A therapist walking behind an exoskeleton reads and taps a 7-inch touch display. Design the rear housing that carries the display's front frame and hangs on the machine.

Datum: centre of the screen, Z out of it, Y up.

- Front frame: meets the housing at Z −11; outline X ±106, Y −72 to 55, corners of 16. It takes 2.9 mm tapping screws from behind at X ±96, Y −60 and 44, in holes 8 deep.
- The display's electronics, 120 × 70, reach back to Z −15.
- Support: a 3 mm metal plate whose face lies at Z −40. Its screws, 2.9 × 13, pass through at X ±45, Y 8 and 34.
- A 4 mm cable comes from above on the middle line.
- Wiped daily, white, 60 a year.

Between frame and plate there are 29 mm to bridge, so the housing is a hollow tray of that depth with 2.4 mm walls. It leaves 22.6 mm behind the electronics for the cable's bend.

Printing in PA12 powder suits 60 a year: no mould, and screw wells and bosses cost nothing extra. The surface is filled and painted white for wiping.

Four wells run from the back to the front edge. Their 6.2 mm bores let the screw heads sit 3 mm below the joint, so a 9.5 mm screw reaches 6.5 mm into the frame and none shows from the front.

Four bosses of Ø9 stand on the rear wall over the plate's holes. A 13 mm screw has 10 mm left after the plate, and the Ø2.3 pilots are 11 deep. The cable enters by a Ø9 hole in the top wall. The flanks spread to about 234 mm at the upper rear.

CAD program (CadQuery, mm):

```python
"""Display pod."""

import math
import cadquery as cq

TAPPER_PILOT = 2.3
POD_HALF, POD_Y, POD_SEAM, POD_BACK = 106, (-72, 55), -11, -40
POD_SCREWS = [(x, y) for x in (-96, 96) for y in (-60, 44)]
POD_MOUNT = [(x, y) for x in (-45, 45) for y in (8, 34)]


def posts(points, d, z0, z1):
    return cq.Workplane("XY", origin=(0, 0, z0)).pushPoints(points).circle(d / 2).extrude(z1 - z0)


def outline(corners, r):
    """A closed wire past corners that are rounded by r."""
    arcs, edges = [], []
    for k, p in enumerate(corners):
        back, on = (corners[k - 1] - p).normalized(), (corners[(k + 1) % len(corners)] - p).normalized()
        half = back.getAngle(on) / 2
        arcs.append((p + back * (r / math.tan(half)), p + (back + on).normalized() * (r / math.sin(half) - r), p + on * (r / math.tan(half))))
    for k, (start, middle, end) in enumerate(arcs):
        edges.append(cq.Edge.makeThreePointArc(start, middle, end))
        edges.append(cq.Edge.makeLine(end, arcs[(k + 1) % len(arcs)][0]))
    return cq.Wire.assembleEdges(edges)


POD_CABLE = -18


def pod_outline(z, top, bottom, low, inset=0.0):
    x0, x1, y0, y1 = bottom - inset, top - inset, low + inset, POD_Y[1] - inset
    return outline([cq.Vector(x, y, z) for x, y in [(x0, y0), (x1, y1), (-x1, y1), (-x0, y0)]], 16 - inset)


def pod_body(wall):
    rows = [
        (POD_SEAM + wall, POD_HALF, POD_HALF, POD_Y[0]),
        (-23, POD_HALF + 7, POD_HALF - 2, POD_Y[0] - 1),
        (POD_BACK + 6, POD_HALF + 14, POD_HALF - 7, POD_Y[0] + 2),
        (POD_BACK + wall, POD_HALF + 14, POD_HALF - 14, POD_Y[0] + 9),
    ]
    return cq.Workplane(obj=cq.Solid.makeLoft([pod_outline(*row, wall) for row in rows]))


def make_display_pod():
    columns = posts(POD_SCREWS, 10, POD_BACK, POD_SEAM).intersect(pod_body(1))
    slab = cq.Workplane("XY", origin=(0, -10, POD_BACK)).box(
        2 * (POD_HALF + 20), 160, POD_SEAM - POD_BACK, centered=(True, True, False)
    )
    cable = (
        cq.Workplane("XZ", origin=(0, POD_Y[1] + 1, 0))
        .center(0, POD_CABLE)
        .circle(9 / 2)
        .extrude(6)
    )
    return (
        pod_body(0)
        .cut(pod_body(2.4))
        .union(columns)
        .intersect(slab)
        .cut(posts(POD_SCREWS, 3.2, POD_BACK, POD_SEAM))
        .cut(posts(POD_SCREWS, 6.2, POD_BACK, POD_SEAM - 3))
        .union(posts(POD_MOUNT, 9, POD_BACK + 1, POD_BACK + 12))
        .cut(posts(POD_MOUNT, TAPPER_PILOT, POD_BACK, POD_BACK + 11))
        .cut(cable)
    )


result = make_display_pod()
```
